This part joins a lift's bellows to the bare port tube of a plasma chamber and houses the lift's pin head when withdrawn. Heights are from its seat under the end plate, away from the chamber, in mm.

- End plate: bore 89 H7; four M4 screws on a 102 circle.
- Tube: 80 outside, ending 3.9 to 11.9 up. A 79 x 5 O-ring seals on it, pressed by a flat gland ring at 7 below the seat, to be squeezed about 20%. Four M4 gland screws, same circle, 45° round from the others.
- Earth bond: a fifth M4 screw through the end plate, same circle, 15° from one of its four.
- Pin head: 70 across, top at 48.9, overrunning by 2.5. Above it a shield, 44 across, hangs 5 down; spigot 25.96, three M3 on a 37 circle.
- Bellows: 50 outside, 29 inside, 0.13 strip, welded on at 62.8.
- Vacuum inside at 0.001 mbar, with oxygen plasma; 1 bar outside; up to 100 °C.
- Leakage below 1e-8 standard cc/s.
- Everything above the seat must enter the end plate's bore from the chamber's side.
- 200 a year.

One turned piece of 304L serves as coupling body, well and bellows end, so the only joints to leak are the O-ring and the bellows' weld. 304L welds without losing its corrosion resistance. It is electropolished before welding, because folds would trap the acid.

The O-ring lies in a 45° cone opening to 93.5 mm. Between tube, cone and gland the largest circle is 3.95 mm, so 5 mm cord is squeezed 21%. The cone is turned so that its tool marks run along the seal.

The well is 82 mm inside, 1 mm clear of the tube, and 87 outside to pass the bore. Its floor is at 57.4 mm: 5 for the shield, 2.5 for overrun, 1 to spare. The floor is 3 mm thick; as a clamped disc it sees about 0.75 × 0.101 × 41²/3² = 14 MPa.

The weld lip is only 0.4 mm thick, with a groove behind it, so that it melts with the thin strip. No screw hole joins air to vacuum.

The model, in FreeCAD:

```python
"""Chamber flange. The bellows' fixed end and the coupling's body, with a conical seat for the O-ring. Its well takes the pin head. In service all this is turned over, with the chamber on top, and the well catches what falls."""

import math
import FreeCAD as App
import Part
from FreeCAD import Vector

CLEAR = {2: 2.4, 2.5: 2.7, 3: 3.4, 4: 4.5, 5: 5.5, 6: 6.6}
PILOT_PLAY = 0.04  # of a spigot or stud that locates
EDGE_BREAK = 0.4
ROOT_R = 0.5
LEG_H = 38.1
WELL_HOLE = 89
PIN_L = 75
PIN_SEAT = 9
PIN_TIP_Z = 10
SPIDER_T = 11
SPIDER_Z = PIN_TIP_Z + PIN_L - PIN_SEAT
FLANGE_D, FLANGE_T, FLANGE_CIRCLE, FLANGE_PILOT_H, FLANGE_PILOT_LEAD = 110, 7, 102, 4, 2
FLANGE_ANGLE, GLAND_ANGLE, BOND_ANGLE = 15, 60, 90
WELL_BORE, WELL_D, WELL_END_T, WELL_THROAT, WELL_ROOT_R, WELL_HEADROOM = 82, 87, 3, 26, 1, 8.5
RING_SEAT_D = 93.5
WELL_FLOOR = SPIDER_Z + SPIDER_T + WELL_HEADROOM
WELL_H = WELL_FLOOR + WELL_END_T - LEG_H
SHIELD_CIRCLE = 37
BELLOWS_OD = 50
WELD_RELIEF = 2
WELD_LIP = 0.4
UP = Vector(0, 0, 1)
DOWN = Vector(0, 0, -1)


def ring_of(circle, count, z=0, start=0, about=(0, 0)):
    """Points on a bolt circle."""
    turns = [math.radians(start + 360 * k / count) for k in range(count)]
    return [Vector(about[0] + circle / 2 * math.cos(t), about[1] + circle / 2 * math.sin(t), z) for t in turns]


def shifted(spots, way, by=1):
    return [spot + way * by for spot in spots]


def drill(piece, spots, way, d, depth):
    return piece.cut([Part.makeCylinder(d / 2, depth, spot, way) for spot in spots])


def rims(piece, *circles):
    """A turned piece's edges, each named by (diameter, z)."""
    rounds = [e for e in piece.Edges if isinstance(e.Curve, Part.Circle)]
    return [min(rounds, key=lambda e: abs(e.Curve.Radius - d / 2) + (e.Curve.Center - Vector(0, 0, z)).Length) for d, z in circles]


def half_section(points):
    """A turned piece's outline, as (radius, z)."""
    return Part.Face(Part.makePolygon([Vector(r, 0, z) for r, z in points + points[:1]]))


FLANGE_PATTERN, GLAND_PATTERN = ring_of(FLANGE_CIRCLE, 4, 0, FLANGE_ANGLE), ring_of(FLANGE_CIRCLE, 4, 0, GLAND_ANGLE)
BOND_PATTERN, SHIELD_PATTERN = ring_of(FLANGE_CIRCLE, 1, 0, BOND_ANGLE), ring_of(SHIELD_CIRCLE, 3, 0, -90)

bore, pilot, neck = WELL_BORE / 2, (WELL_HOLE - PILOT_PLAY) / 2, BELLOWS_OD / 2 - WELD_RELIEF
seat, ceiling, lip = (RING_SEAT_D - WELL_BORE) / 2 - FLANGE_T, WELL_H - WELL_END_T, WELL_H + WELD_RELIEF
flange = half_section([(RING_SEAT_D / 2, -FLANGE_T), (FLANGE_D / 2, -FLANGE_T), (FLANGE_D / 2, 0), (pilot, 0), (pilot, FLANGE_PILOT_H),
                       (WELL_D / 2, FLANGE_PILOT_H + FLANGE_PILOT_LEAD), (WELL_D / 2, WELL_H), (neck, WELL_H), (neck, lip),
                       (BELLOWS_OD / 2, lip), (BELLOWS_OD / 2, lip + WELD_LIP), (WELL_THROAT / 2, lip + WELD_LIP),
                       (WELL_THROAT / 2, ceiling), (bore, ceiling), (bore, seat)]).revolve(Vector(0, 0, 0), UP, 360)
flange = flange.makeChamfer(EDGE_BREAK, rims(flange, (FLANGE_D, -FLANGE_T), (FLANGE_D, 0), (WELL_D, WELL_H), (WELL_THROAT, ceiling), (WELL_THROAT, lip + WELD_LIP)))
flange = flange.makeFillet(ROOT_R, rims(flange, (WELL_HOLE, 0)))
flange = flange.makeFillet(WELL_ROOT_R, rims(flange, (WELL_BORE, ceiling)))
flange = drill(flange, FLANGE_PATTERN + BOND_PATTERN, DOWN, 4, FLANGE_T)  # M4 through, with air at both ends
flange = drill(flange, GLAND_PATTERN, DOWN, CLEAR[4], FLANGE_T)
flange = drill(flange, shifted(SHIELD_PATTERN, UP, ceiling), UP, 3, WELL_H)  # M3 through, with vacuum at both ends

result = flange
Part.show(result)
```
